We need a cover for the underside of a very small servo. It closes the case, keeps motor and circuit board in place, and stops a tug on the lead from reaching the solder.

Datum is the centre of the finished underside, z up, in mm. The case rim is at z = 1.8, 16 × 8.2 outside and 14.8 × 7 inside, less a column of radius 1 round each screw, which fills the corner. The board is 6.8 wide, from x = −1.7 to 7.3, with its underside at z = 2.3; above it a sensor stands on two feet at x = 3.9, y = ±2.6, and must stay pushed up. The motor's rear cap is at x = −3.9, z = 1.6, sunk 0.3 inside the can's rim, which is Ø4 outside and Ø3.5 inside, with a fine wire leaving it at y = ±1.2; the motor may slip back 0.2 at most. The lead, three Ø0.55 cores side by side, leaves at the +x end just under the rim. A dab of adhesive 2.8 wide bonds it to the board from x = 4.8 to 6.8 and hangs down to z = 1.

Four screws enter from below at x = ±6.85, y = ±2.9: shank Ø0.8, head Ø1.52 × 0.66. Nothing may stand below z = 0. Indoor dust. Walls under 0.6 do not fill. 300,000 a year.

Everything this cover holds is reached by standing something up from a flat 0.6 floor, so it moulds in nylon with a straight pull, parted at the rim.

A lip 0.5 high fits inside the case with 0.05 a side. It laps the seam against dust, and its top at z = 2.3 carries the board's edges. Two ribs under the sensor's feet stand 0.03 higher, so they press board and sensor upward when the screws close.

A Ø1.2 post ends at z = 1.45. It is 0.15 short of the motor cap, so it does not strain the motor but catches it within the 0.2 allowed. It passes between the two wires.

The lead's notch is 1.8 wide and 0.55 deep. A rounded bead across it leaves 0.45, which pinches the cores against the case rim. A harder tug is stopped by the dab of adhesive, which is 2.8 wide and cannot follow through the notch. Screw heads sit in 0.85 deep counterbores, about 0.19 inside the base. Closed all round, these would leave outer walls only 0.3 thick at the ends and 0.35 at the sides, about half of the 0.6 that fills. So each counterbore is open at its full 1.65 width through the end and the side, corner included, up to z = 0.85; the 0.95 of nylon above carries the head.

The model, in CadQuery:

```python
"""Bottom cover."""

import cadquery as cq

LENGTH, WIDTH, CORNER = 16, 8.2, 0.5
WALL = 0.6  # the thinnest that nylon fills
DRAFT = 0.5
EDGE = 0.25
FIT = 0.05  # a side, between the parts of the case
PLAY = 0.1  # where pieces must not bind, whatever the moulds' scatter
LEAD_IN = 0.15
LOW_SEAM = 1.8
DECK_TOP = 9.9  # top of the gear deck in the case; motor and sensor stand against its underside
DECK_LOW = DECK_TOP - WALL
LIP, LIP_HIGH = 0.5, 0.5  # the cover's lips locate it and carry the board
NOTCH_WIDTH, NOTCH_DEEP = 1.8, 0.55  # the lead's way out
PINCH, PINCH_R = 0.1, 0.2  # a bead across the notch squeezes the lead against the middle case
POST_D = 1.2  # backs the motor
RIB = 0.6
BACKING_PRESS = 0.03  # two ribs of the cover press the board and the sensor on it against the deck
SCREW_X = 6.85
SCREW_Y = 2.9
SCREW_SEAT = 0.85
SCREW_BORE = 1.65
SCREW_HOLE = 0.95
FOOT_R = 1.3
CENTRES = 3.9
MOTOR_X = -CENTRES
OUTPUT_X = CENTRES
MOTOR_LENGTH = 8
MOTOR_CAP = 0.3
MOTOR_BACK = DECK_LOW - MOTOR_LENGTH + MOTOR_CAP
SENSOR_D = 6
SENSOR_FOOT = 0.7
BOARD_Z = LOW_SEAM + LIP_HIGH
SCREWS = [(i * SCREW_X, j * SCREW_Y) for i in (-1, 1) for j in (-1, 1)]
INNER_LENGTH, INNER_WIDTH = LENGTH - 2 * WALL, WIDTH - 2 * WALL


def bosses(boss_r, height):
    """A boss around each screw, reaching out past the end and the side of the case."""
    return (
        cq.Workplane("XY")
        .rarray(2 * (SCREW_X + boss_r), 2 * (SCREW_Y + boss_r), 2, 2)
        .rect(4 * boss_r, 4 * boss_r)
        .extrude(height)
        .edges("|Z")
        .fillet(boss_r)
    )


lip_length, lip_width = INNER_LENGTH - 2 * FIT, INNER_WIDTH - 2 * FIT
feet = bosses(FOOT_R, WALL + LOW_SEAM + LIP_HIGH)
hollow = (
    cq.Workplane("XY", origin=(0, 0, WALL))
    .box(lip_length - 2 * LIP, lip_width - 2 * LIP, LOW_SEAM + LIP_HIGH, centered=(True, True, False))
    .faces("<Z")
    .edges()
    .fillet(EDGE)
    .cut(feet)
)

base = cq.Sketch().rect(LENGTH, WIDTH).vertices().fillet(CORNER)
cover = (
    cq.Workplane(cq.Plane(origin=(0, 0, LOW_SEAM), xDir=(1, 0, 0), normal=(0, 0, -1)))
    .placeSketch(base)
    .extrude(LOW_SEAM, taper=2 * DRAFT)
    .faces("<Z")
    .edges()
    .fillet(LEAD_IN)
)

# lips, hollow, the motor's post and the ribs under the sensor's feet
lips = (
    cq.Workplane("XY", origin=(0, 0, LOW_SEAM))
    .rect(lip_length, lip_width)
    .extrude(LIP_HIGH)
    .cut(feet)
    .faces(">Z")
    .edges()
    .chamfer(LEAD_IN / 2)
)
post = (
    cq.Workplane("XY", origin=(MOTOR_X, 0, WALL))
    .circle(POST_D / 2)
    .extrude(MOTOR_BACK - PLAY - FIT - WALL)
)
rib_start, rib_end = SENSOR_D / 2 - SENSOR_FOOT, (lip_width - LIP) / 2
ribs = (
    cq.Workplane("XY", origin=(OUTPUT_X, 0, WALL))
    .rarray(1, rib_start + rib_end, 1, 2)
    .rect(RIB, rib_end - rib_start)
    .extrude(BOARD_Z + BACKING_PRESS - WALL)
)
cover = cover.union(lips).cut(hollow).union(post).union(ribs)

notch = cq.Workplane("XY", origin=(LENGTH / 2 - WALL, 0, LOW_SEAM - NOTCH_DEEP)).box(
    2 * (WALL + LIP), NOTCH_WIDTH, NOTCH_DEEP + LIP_HIGH, centered=(True, True, False)
)
bead = (
    cq.Workplane("XZ", origin=((LENGTH - WALL) / 2, 0, LOW_SEAM - NOTCH_DEEP + PINCH - PINCH_R))
    .circle(PINCH_R)
    .extrude(NOTCH_WIDTH / 2, both=True)
)
cover = cover.cut(notch).union(bead)

# the screws' counterbores are open at the end and the side, where a wall would be too thin to fill
cover = cover.cut(bosses(SCREW_BORE / 2, SCREW_SEAT))
holes = cq.Workplane("XY").pushPoints(SCREWS).circle(SCREW_HOLE / 2).extrude(BOARD_Z)

result = cover.cut(holes)
```
